A hand-cranked pepper mill needs the larger of two bevel gears, turning its upright spindle at two thirds of the crank's speed. The mating pinion has 14 teeth of module 1.25 with a 20 degree pressure angle and a 1 mm addendum, on a horizontal axis that meets the spindle's at 90 degrees; from that meeting point, the gear rests on an 11 mm plastic thrust face 15.5 mm below, and the frame leaves a radius of 15 mm all round. The 4 mm square spindle must slide through it by 2.4 mm while driving, torque is 0.4 N m in use and 4.2 N m in a jam, the teeth are on show, and 10,000 are wanted each year.

Two thirds of the speed with 14 teeth opposite means 21 teeth, on a pitch diameter of 26.25 mm. I die cast the gear in zinc with its teeth finished in the die, since cutting bevel teeth on every piece would cost far more. The flanks are open along the axis, so the gear leaves the die without slides.

The outside is 27 mm, which leaves 1.5 mm to the frame. The back is cored 3 mm deep round a 9 mm hub, and the front is dished, to keep the walls even. The hub reaches down to the thrust face.

A 4.15 mm square hole is broached through, to slide on the bar. Cast teeth vary, so the gaps are 0.25 mm wider than nominal as backlash. A jam puts 4.2 / 0.011 = 380 N on the teeth at the middle of their width, which I would test on first castings.

CAD program (CadQuery, mm):

```python
"""Gear."""

from math import acos, asin, atan, cos, degrees, hypot, pi, radians, sin, tan
import cadquery as cq

DRAFT = 1.5
LOW_BOSS_TOP = 64.5
CRANK_Z = 81
THRUST_T = 1
MODULE, GEAR_TEETH, PINION_TEETH, PRESSURE_ANGLE, BACKLASH = 1.25, 21, 14, 20, 0.25
ADDENDUM, DEDENDUM = 0.8 * MODULE, MODULE
CONE_DISTANCE = MODULE * hypot(GEAR_TEETH, PINION_TEETH) / 2
GEAR_D, GEAR_TOE, GEAR_BACK, GEAR_HUB = 27, 5, 14.5, CRANK_Z - LOW_BOSS_TOP - THRUST_T
GEAR_DISH = 1.8
GEAR_CORED = 3
HUB_R = 4.5
SQUARE_HOLE = 4.15
LEAN = tan(radians(DRAFT))


def polar(radius, angle):
    return radius * cos(radians(angle)), radius * sin(radians(angle))


def pitch_angle(teeth):
    return asin(MODULE * teeth / 2 / CONE_DISTANCE)


def tooth_gap(teeth, near, far):
    """One gap between involute teeth, tapering to the apex at the origin; the wheel lies along -z."""
    cone, pressure = pitch_angle(teeth), radians(PRESSURE_ANGLE)
    pitch_r = CONE_DISTANCE * tan(cone)  # of the equivalent spur gear on the back cone
    width = pi * MODULE / 2 + (BACKLASH if teeth == GEAR_TEETH else 0)  # the pinion keeps its full tooth
    flank = []
    for height in (-DEDENDUM, -DEDENDUM / 2, 0, ADDENDUM / 2, 1.2 * ADDENDUM):
        roll = acos(min(1, pitch_r * cos(pressure) / (pitch_r + height)))
        half = width / 2 / pitch_r + tan(roll) - roll - tan(pressure) + pressure
        flank.append(polar(tan(cone + atan(height / CONE_DISTANCE)), degrees(half / cos(cone))))
    sections = []
    for depth in (near, far):
        left, right = ([(x * depth, side * y * depth) for x, y in flank] for side in (1, -1))
        section = (
            cq.Workplane("XY", origin=(0, 0, -depth))
            .spline(left)
            .lineTo(1.1 * left[-1][0], 0)
            .lineTo(*right[-1])
            .spline(right[-2::-1], includeCurrent=True)
            .close()
        )
        sections.append(section.val())
    return cq.Workplane(obj=cq.Solid.makeLoft(sections, True))


def bevel_wheel(teeth, d, toe, back, hub, cored):
    """A bevel gear as cast, without its bore; the back is cored round the hub"""
    tip = tan(pitch_angle(teeth) + atan(ADDENDUM / CONE_DISTANCE))
    heel = d / 2 - (back - d / 2 / tip) * LEAN
    wheel = (
        cq.Workplane("XZ")
        .polyline([(0, -hub), (HUB_R, -hub), (HUB_R + 0.2, cored - back), (d / 2 - 2.2, cored - back), (d / 2 - 2, -back),
                   (d / 2, -back), (heel, -heel / tip), (toe * tip, -toe), (0, -toe)])
        .close()
        .revolve(360, (0, 0), (0, 1))
        .edges("%CIRCLE")
        .filter(lambda e: abs(e.Center().z + back - cored) < 0.01)
        .fillet(0.6)
    )
    gap = tooth_gap(teeth, toe - 1, back - 1)
    for i in range(teeth):
        wheel = wheel.cut(gap.rotate((0, 0, 0), (0, 0, 1), 360 * i / teeth))
    return wheel


def gear_casting():
    dish = cq.Solid.makeCone(7, 8.2, GEAR_DISH, pnt=cq.Vector(0, 0, -GEAR_TOE - GEAR_DISH))
    return bevel_wheel(GEAR_TEETH, GEAR_D, GEAR_TOE, GEAR_BACK, GEAR_HUB, GEAR_CORED).cut(cq.Workplane(obj=dish))


gear = gear_casting().cut(cq.Workplane("XY").rect(SQUARE_HOLE, SQUARE_HOLE).extrude(-GEAR_HUB))

result = gear
```
